Each camera of a patrol robot slides into its round housing from behind, on a carrier fixed to the rear cover. Design that carrier.

Datum: the cover's inner face, on the optical axis, measured forward. The cover has two M4 threads level with the axis, 14 to each side. The camera weighs 0.3 kg. Its flat underside is 26.1 below the axis, with two M3 threads on the centre line at 72 and 117 forward. Its electronics start 23 forward.

The housing's bore is 84. From one side a hub reaches in to 31.5 from the axis, at axis height, and the carrier must pass it. The tyres' lugs shake the robot at 30 Hz at full speed, and the zoomed picture must stay steady. Clean, dry air inside. Two per robot make 120 a year.

The risk is resonance at 30 Hz, so stiffness sets the thickness. An L of 4.76 mm sheet should ring at about 60 Hz with the camera on it, an estimate to be tested. Stiffness goes with the cube of thickness: 3 mm sheet would halve the frequency and land on the lugs' beat.

The long leg lies under the camera and runs 137 forward, past the second screw. It is 50 wide. Its lower corners are then 39.7 from the axis, 2.3 inside the bore, and its sides pass the hub by 6.5.

The short leg stands against the cover and rises 12 above the two M4 screws. With an inside bend radius of 8, it stays clear of the electronics.

One bend makes the part, so laser cutting and folding suit it. I choose 5052 because it folds without cracking. It is drilled and tumbled, and left bare.

The part in build123d (millimetres):

```python
"""Camera sled. Z runs forward along the optical axis, Y up and X to the left; the cover's inner face lies at Z = -62."""

from build123d import *

PLATE = 4.76
BEND_R = 2  # inside radius of a bend where none is given; the sled's is 8
CLEAR = {2.5: 2.9, 3: 3.4, 4: 4.5, 5: 5.5, 6: 6.6, 8: 9, 10: 11, 12: 13.5}
FLAME_SPIGOT = 18  # how far the rear cover reaches into the housing
TUBE_REAR = -80


def two(x, y=0):
    """A point and its mirror image across x = 0."""
    return [(-x, y), (x, y)]


MODULE_Y, SLED_T = -26.1, PLATE  # the sled is stiff enough not to ring with the tyres' lugs
SLED_Y = MODULE_Y - SLED_T
SLED_SCREWS = two(14)
MODULE_SCREWS = [(0, 10), (0, 55)]
CUT, MIDDLE = Mode.SUBTRACT, ((0, 0),)


def ahead(x, y=0, z=0):
    """A plane that looks along X: its x points along Y, its y along Z."""
    return Plane((x, y, z), (0, 1, 0), (1, 0, 0))


def aside(y, x=0, z=0, way=-1):
    """A plane that looks down (way -1) or up (way 1) along Y, with its y along Z."""
    return Plane((x, y, z), (-way, 0, 0), (0, way, 0))


def outline(points, on=Plane.XY):
    """A polygon; a third number rounds that corner."""
    area = sum(a[0] * b[1] - a[1] * b[0] for a, b in zip(points, [*points[1:], points[0]]))
    with BuildSketch(on) as sketch:
        Polygon(*[p[:2] for p in (points if area > 0 else points[::-1])], align=None)
        for x, y, radius in (p for p in points if len(p) > 2):
            fillet(sketch.vertices().sort_by_distance((x, y, 0))[0], radius)
    return sketch.sketch


def prism(points, height, on=Plane.XY, mode=Mode.ADD):
    extrude(outline(points, on), abs(height), dir=on.z_dir * (1 if height > 0 else -1), mode=mode)


def disc(d, z0, z1, at=MIDDLE, on=Plane.XY, mode=Mode.ADD):
    with BuildSketch(on.offset(z0)) as sketch:
        with Locations(*at):
            Circle(d / 2)
    extrude(sketch.sketch, z1 - z0, mode=mode)


def holes(d, z0, z1, at=MIDDLE, on=Plane.XY):
    disc(d, z0, z1, at, on, CUT)


def left_of(points, t):
    """The open line that runs t to the left of the given one."""
    spots = [Vector(*p) for p in points]
    sides = [Vector(a.Y - b.Y, b.X - a.X).normalized() for a, b in zip(spots, spots[1:])]
    moved = [p + (m + n) * (t / (1 + m.dot(n))) for p, m, n in zip(spots, [sides[0], *sides], [*sides, sides[-1]])]
    return [(p.X, p.Y) for p in moved]


def folded(points, t, z0, z1, on=Plane.XY, r=BEND_R):
    """A strip of sheet, from z0 to z1, that lies to the left of the line and is bent at its corners."""
    near, far = list(points), left_of(points, t)
    for k, (a, b, c) in enumerate(zip(points, points[1:], points[2:]), 1):
        turns_left = (b[0] - a[0]) * (c[1] - b[1]) > (b[1] - a[1]) * (c[0] - b[0])
        near[k], far[k] = (*near[k], r + t * turns_left), (*far[k], r + t * (not turns_left))
    prism(near + far[::-1], z1 - z0, on.offset(z0))


rear = TUBE_REAR + FLAME_SPIGOT
with BuildPart() as sled:
    folded([(SLED_Y, 75), (SLED_Y, rear), (12, rear)], SLED_T, -25, 25, ahead(0), r=8)
    holes(CLEAR[4], rear, rear + SLED_T, SLED_SCREWS)
    holes(CLEAR[3], -SLED_T, 0, MODULE_SCREWS, aside(SLED_Y))

result = sled.part
```
